This is the fixed ring of the output bearing in a small robot gear reducer. It also carries the reducer's rigid gear ring. Depths are from the face that the gear ring sits on.

- Gear ring: flat on the face, with a 44.98 mm pilot 1.5 mm long. An O-ring presses on the face between 46 and 48.6 mm diameter.
- Bolts on a 54 mm circle at 20 equal places: M2.5 at the four quarters, reaching 4.2 mm in; M3 at the other sixteen, up to 6 mm.
- Forty crossed rollers, 4 mm diameter by 3.9 mm, on a 60 mm pitch circle at 10.5 mm depth, axes at 45 degrees. The outer ring's bore is 61 mm.
- A seal lip for a 59 mm shaft runs at 5 mm depth.
- A flexing tube, 40.4 mm outside, passes through. Its diaphragm moves at 17 mm depth and mustn't be touched.
- Worst roller load: 810 N.
- 10,000 a year, in grease.

Raceway and seal track both need a hard ground surface, so the ring is 100Cr6: forged, turned, drilled and tapped, then hardened and ground.

The V groove has two 45 degree flanks, each 2.6 mm wide. At 810 N that gives about 2,400 MPa of contact pressure, below the usual 4,000 MPa static limit. A 1 mm relief at the root keeps the grinding wheel out of the corner.

The outside is 59 mm, which serves as the seal track, with a 20 degree lead-in so that the lip isn't cut. This leaves 1 mm of steel outside the M3 threads, and 0.4 mm at the face, between the countersinks and the lead-in. The M3 threads are 6 mm deep in 7.5 mm holes, and the M2.5 threads 5.5 mm deep in 7 mm holes.

A 45 mm seat, 3 mm deep, takes the pilot with room below it. The 44 mm bore clears the tube by 1.8 mm a side. The ring ends at 16.3 mm depth, 0.7 mm short of the diaphragm, and its bore has a 1 mm chamfer there.

The part in build123d (millimetres):

```python
"""Inner ring. The main bearing's inner ring, which carries the circular spline and takes the host's bolts.

The face that the gear ring sits on is at z = 20, and depths run from it toward -z.
"""

from math import cos, pi, radians, sin, tan
from build123d import *

EDGE = 0.3
THREAD_EDGE = 0.1
QUARTERS = (0, 90, 180, 270)
INNER_D = 59
INNER_FROM = 3.7  # clear of the moving diaphragm
INNER_END = 20
INNER_BORE = 44
INNER_MOUTH = 1
RACE_D = 60
RACE_Z = 9.5
ROLLER_D = 4
RACE_PLAY = 0.005  # taken up by the choice of roller grade
RACE_HALF = (ROLLER_D + RACE_PLAY) / 2 / cos(pi / 4)
RELIEF_W = 1  # at the root of each V
RELIEF_DEPTH = 3  # from the pitch circle
SEAL_LEAD_IN = 0.5  # a side, at the end of the seal track
SEAL_LEAD_ANGLE = 20  # to DIN 3760
SEAL_LEAD_L = SEAL_LEAD_IN / tan(radians(SEAL_LEAD_ANGLE))
PILOT_D = 45
PILOT_SEAT_FROM = 17
SPLINE_PCD = 54
SPLINE_PLACES = 20
SPLINE_SCREW_ANGLES = QUARTERS
SPLINE_HOLE_ANGLES = [a for a in range(0, 360, 360 // SPLINE_PLACES) if a not in SPLINE_SCREW_ANGLES]
PITCH = {2.5: 0.45, 3: 0.5}
BOLT_THREAD = (3, 6, 7.5)
SINK_THREAD = (2.5, 5.5, 7)
DRILL_POINT = 140


def polar(r, angle):
    return r * cos(radians(angle)), r * sin(radians(angle))


def on_circle(d, angles, z, facing=1):
    """Places on a bolt circle, on a face at z that looks toward +z (1) or -z (-1)."""
    return [Pos(*polar(d / 2, a), z) * Rot(0 if facing > 0 else 180, 0, 0) for a in angles]


def corners(sketch, *points):
    return [sketch.vertices().sort_by_distance((r, z, 0))[0] for r, z in points]


def vee(land_r, way):
    """A raceway's section, z rising: two 45 degree flanks and a relief; way is 1 outward, -1 inward."""
    mouth = RACE_HALF - abs(land_r - RACE_D / 2)
    foot = RACE_D / 2 + way * (RACE_HALF - RELIEF_W / 2)
    root = RACE_D / 2 + way * RELIEF_DEPTH
    half = [(land_r, mouth), (foot, RELIEF_W / 2), (root, RELIEF_W / 2)]
    return [(r, RACE_Z - h) for r, h in half] + [(r, RACE_Z + h) for r, h in half[::-1]]


def tap_drill(d):
    return round(d - PITCH[d], 2)


def drilled_hole(d, depth, core_d, core_depth, edge, point_angle):
    """The room of a blind hole under z = 0: a countersink, d to depth, the drill's core beyond, and its point."""
    point = core_d / 2 / tan(radians(point_angle / 2))
    section = [(0, 0), (0, -core_depth - point), (core_d / 2, -core_depth), (core_d / 2, -depth), (d / 2, -depth), (d / 2, -edge), (d / 2 + edge, 0)]
    with BuildPart(mode=Mode.PRIVATE) as room:
        with BuildSketch(Plane.XZ):
            Polygon(*dict.fromkeys(section), align=None)
        revolve(axis=Axis.Z)
    return room.part


def tapped_hole(d, thread, drilled):
    return drilled_hole(d, thread, tap_drill(d), drilled, THREAD_EDGE, DRILL_POINT)


out, bore, seat = INNER_D / 2, INNER_BORE / 2, PILOT_D / 2
with BuildPart() as ring:
    with BuildSketch(Plane.XZ) as section:
        Polygon((bore, INNER_FROM), (out, INNER_FROM), *vee(out, -1), (out, INNER_END - SEAL_LEAD_L), (out - SEAL_LEAD_IN, INNER_END),
                (seat, INNER_END), (seat, PILOT_SEAT_FROM), (bore, PILOT_SEAT_FROM - (seat - bore)), align=None)
        chamfer(corners(section, (bore, INNER_FROM)), INNER_MOUTH)
        chamfer(corners(section, (out, INNER_FROM), (seat, INNER_END)), EDGE)
    revolve(axis=Axis.Z)
    with Locations(on_circle(SPLINE_PCD, SPLINE_HOLE_ANGLES, INNER_END)):
        add(tapped_hole(*BOLT_THREAD), mode=Mode.SUBTRACT)
    with Locations(on_circle(SPLINE_PCD, SPLINE_SCREW_ANGLES, INNER_END)):
        add(tapped_hole(*SINK_THREAD), mode=Mode.SUBTRACT)

result = ring.part
```
